Please design a folding propeller blade for a spraying drone. Two make a 600 mm propeller that turns counter-clockwise seen from above.

The blade swings on an 8 mm steel bush, 18 mm from the rotor's axis, between two plates 9 mm apart. A 0.5 mm washer lies below its root, and a spring washer above needs a 0.6 mm gap. The hub has a centre block between the pivots, 12 mm along the propeller and 20 mm across; the blade should fold about 95° each way before it touches that.

In hover each blade lifts 20 N at 4,000 rpm, with air coming down at about 8 m/s. The peak is 56 N at 6,500 rpm, when the root is pulled with about 2.2 kN. Grit, sun and chemicals come with the job. We need 3,600 a year.

At 3,600 a year a twisted blade is a moulding job. PA6-GF30 gives the stiffness, and every blade from one cavity has nearly the same weight.

The root is 9 - 0.5 - 0.6 = 7.9 mm thick and 22 mm wide. Both faces are cored 1.3 mm deep between eye and rim, so that the thick root cools evenly. About 97 mm² remain beside the eye, so 2.2 kN gives 23 MPa. The plastic enters through a web in the eye, which is then drilled out to 8.2 mm. That leaves no gate scar or weld line at the most loaded place.

Seen from above, the blade is broadest, 43 mm, at radius 130. Its angle falls from 20° at radius 80 to 8° at the tip. At radius 210 it moves at 88 m/s, where 8 m/s of inflow takes 5° of its 11° and leaves 6° to lift with. Thickness falls from 5.4 mm at the neck to 1.6 mm at the tip, and a tapering rib leads the root into the blade.

The part in build123d (millimetres):

```python
"""Blade CCW. The origin is on the pivot's axis, halfway up the root; the rotor's axis is at x = -18."""

import math
from functools import cache
from build123d import *

PROP_R = 300
PIVOT_R = 18
BUSH_D = 8
ROOT_R, ROOT_T, ROOT_L = 11, 7.9, 17  # 2.2 kN at full speed is 23 MPa beside the eye
ROOT_WALL, ROOT_CORE = 2.5, 1.3  # both faces are cored between eye and rim
ROOT_RIB = ((14, 3.2, 3.7), (26, 2.4, 3.6), (44, 0.8, 2.6))  # from the pivot, half width, height
BLADE_ROWS = (
    (28, 9, -9, 0, 5.4, 0), (35, 9, -9, 0, 5.4, 0), (43, 9.5, -9.5, 3, 5.4, 0), (52, 11, -12, 10, 5.2, 0), (65, 14, -17, 17, 5, 0),
    (80, 15.5, -22, 20, 4.6, 0), (100, 16.5, -26, 19, 4.3, 0.3), (130, 17, -26, 16, 4, 0.8), (170, 16, -22, 13, 3.4, 1.5),
    (210, 14, -17.5, 11, 2.8, 2.3), (250, 12, -13, 9.5, 2.3, 3.2), (PROP_R + 2, 8.5, -8, 8, 1.6, 4.3),
)
BLADE_LAND, BLADE_TIP_R, BLADE_SECTIONS = 0.8, 10.5, 32
UP = (0, 0, 1)


def tan(degrees):
    return math.tan(math.radians(degrees))


def outline(points, plane=Plane.XY, radius=0, inset=0):
    """A sketch through points; a third number rounds that corner."""
    with BuildSketch(plane) as sketch:
        add(Face(Wire.make_polygon([(p[0], p[1], 0) for p in points])))
        if inset:
            offset(amount=-inset, kind=Kind.INTERSECTION)
        if radius:
            fillet(sketch.vertices(), radius)
        for x, y, r in (p for p in points if len(p) == 3):
            fillet(sketch.vertices().sort_by_distance((x, y, 0))[0], r)
    return sketch.sketch


def turned(profile, mode=Mode.ADD, at=(0, 0, 0), along=UP):
    """Revolves (radius, height) points about an axis."""
    side = Plane(at, z_dir=along).x_dir
    revolve(outline(profile, Plane(at, x_dir=side, z_dir=side.cross(Vector(along)))), Axis(at, along), mode=mode)


def even(rows, count):
    """Rows at even steps, on curves that pass through the given ones and never overshoot them."""
    rates = [[(v - u) / (b[0] - a[0]) for u, v in zip(a, b)] for a, b in zip(rows, rows[1:])]
    slopes = [rates[0], *([2 * p * q / (p + q) if p * q > 0 else 0 for p, q in zip(a, b)] for a, b in zip(rates, rates[1:])), rates[-1]]
    out = []
    for i in range(count):
        x = rows[0][0] + (rows[-1][0] - rows[0][0]) * i / (count - 1)
        k = max(j for j in range(len(rows) - 1) if rows[j][0] <= x)
        h = rows[k + 1][0] - rows[k][0]
        t = (x - rows[k][0]) / h
        out.append([(1 + 2 * t) * (1 - t) ** 2 * a + t * (1 - t) ** 2 * h * p + t * t * (3 - 2 * t) * b + t * t * (t - 1) * h * q
                    for a, b, p, q in zip(rows[k], rows[k + 1], slopes[k], slopes[k + 1])])
    return out


def chord_point(row, y, lift=0):
    """A point at y along a blade section's chord, and lift over it."""
    r, _, _, pitch, _, rise = row
    return Vector(r - PIVOT_R, y, rise + y * tan(pitch) + lift)


def blade_section(row):
    r, lead, trail, _, thick, _ = row
    wing = min(max((r - 35) / 45, 0), 1)  # from the oval neck to the aerofoil
    swell = [oval + wing * (foil - oval) for oval, foil in zip((0, 0.6, 0.9, 1, 0.9, 0.6, 0), (0, 0.62, 0.97, 0.93, 0.58, 0.22, 0))]
    ys = [lead + (trail - lead) * f for f in (0, 0.08, 0.26, 0.5, 0.74, 0.92, 1)]
    share = 0.5 + 0.35 * wing
    back, face = ([chord_point(row, y, way * (BLADE_LAND / 2 + s * part * (thick - BLADE_LAND))) for y, s in zip(ys, swell)] for way, part in ((1, share), (-1, 1 - share)))
    spline = lambda points: Edge.make_spline(points, parameters=[0, 0.1, 0.28, 0.5, 0.73, 0.91, 1])
    return Face(Wire([spline(back), Edge.make_line(back[-1], face[-1]), spline(face), Edge.make_line(face[0], back[0])]))


ROOT_OUTLINE = [(-ROOT_R, -ROOT_R, ROOT_R - 0.1), (ROOT_L, -ROOT_R, 5.5), (ROOT_L, ROOT_R, 5.5), (-ROOT_R, ROOT_R, ROOT_R - 0.1)]
EYE_D, EYE_WEB = BUSH_D + 0.2, 2.4


@cache
def make_blade_ccw(drilled=True):
    """It is filled through a web in its eye, which is drilled away: the eye has neither gate scar nor weld line."""
    with BuildPart() as blade:
        loft([blade_section(row) for row in even(BLADE_ROWS, BLADE_SECTIONS)])
        tip = PROP_R - PIVOT_R - BLADE_TIP_R
        with BuildSketch():
            with Locations((tip + 15, 0)):
                Rectangle(30, 40)
            with Locations((tip, 0)):
                Circle(BLADE_TIP_R, mode=Mode.SUBTRACT)
        extrude(amount=20, both=True, mode=Mode.SUBTRACT)
        extrude(outline(ROOT_OUTLINE), ROOT_T / 2, both=True, taper=2)
        for side in (1, -1):
            with BuildSketch(Plane.XY.offset(side * ROOT_T / 2)):
                add(outline(ROOT_OUTLINE))
                offset(amount=-ROOT_WALL)
                Circle(BUSH_D / 2 + ROOT_WALL, mode=Mode.SUBTRACT)
            extrude(amount=-side * ROOT_CORE, mode=Mode.SUBTRACT)
        loft([outline([(w, 0), (w / 2, h), (-w / 2, h), (-w, 0)], Plane.YZ.offset(x)) for x, w, h in ROOT_RIB], ruled=True)
        if drilled:
            Hole(EYE_D / 2)
        else:
            for side in (1, -1):
                turned([(0, EYE_WEB / 2), (EYE_D / 2 - 0.5, EYE_WEB / 2), (EYE_D / 2 - 0.3, ROOT_T / 2), (0, ROOT_T / 2)], Mode.SUBTRACT, along=(0, 0, side))
    return blade.part


result = make_blade_ccw()
```
